Two hydraulic rams raise a scissor lift table. A pin at each end of each ram joins it to the steel frames.

- Frame side: two lugs, 12 mm thick and 42 mm apart, with 25 mm holes in line.
- Ram side, between the lugs: at the foot two plain bushes that fill 40 mm, at the head a spherical bearing 20 mm wide in the middle. Both have a 25 mm bore, and one pin must suit both.
- A 4 mm keeper plate with a 16 mm hole is bolted to the outer face of one lug. Through it, the pin must be kept from turning and from sliding out.
- Load: 35.3 kN across the pin, from a 60 mm piston at 125 bar.
- The ram swings on the pin at every lift, 100,000 times.
- Beyond the other lug 30 mm are free.
- Dry, indoors.
- 2000 a year.

The head end sets the strength, because there the load sits on only 20 mm in the middle of the pin. Each lug carries 17.7 kN, and the bending is 17.7 kN x (27 - 5) mm = 389 N m. On a 24.95 mm pin that is 389,000 / 1525 = 255 N/mm². S355 structural steel yields at 345 in this thickness, which is too close for 100,000 lifts, so I chose 42CrMo4.

The pin is turned, then ground, since the bushes run directly on it. It is 0.05 mm under 25 mm, so that it slips through lugs and bearing. The lugs measure 66 mm over their outer faces. At 71 mm the full diameter passes right through the second lug, and the 1.5 mm lead chamfer lies outside it.

A 16 mm spigot, 4 mm long, fills the keeper's hole and is welded there. 42CrMo4 hardens and cracks beside a weld that is laid cold, and a broken weld would let the pin slide out. So the joint must be preheated to 200 to 300 °C and left to cool slowly. The shoulder behind it sets the keeper's place. Zinc plating would be enough for a dry room, but not under the foot bushes: they would rub the soft zinc off the pin and wear much faster. The pin must therefore stay unplated, and a wipe of oil keeps rust off it indoors.

The part in CadQuery (millimetres):

```python
"""Cylinder pin."""

import cadquery as cq

FIT = 0.05  # taken off shafts that run or slip
PIN_LEAD = 1.5
CYLINDER_PIN_D = 25
CYLINDER_PIN_L = 71
CYLINDER_PIN_SPIGOT = 16
FLAG_T = 4

d = CYLINDER_PIN_D
length = CYLINDER_PIN_L
spigot_d = CYLINDER_PIN_SPIGOT
spigot_l = FLAG_T

result = (
    cq.Workplane("XY")
    .circle((d - FIT) / 2)
    .extrude(-length)
    .faces("<Z")
    .edges()
    .chamfer(PIN_LEAD)
    .faces(">Z")
    .workplane()
    .circle(spigot_d / 2)
    .extrude(spigot_l)
    .faces(">Z")
    .edges()
    .chamfer(1)
)
```
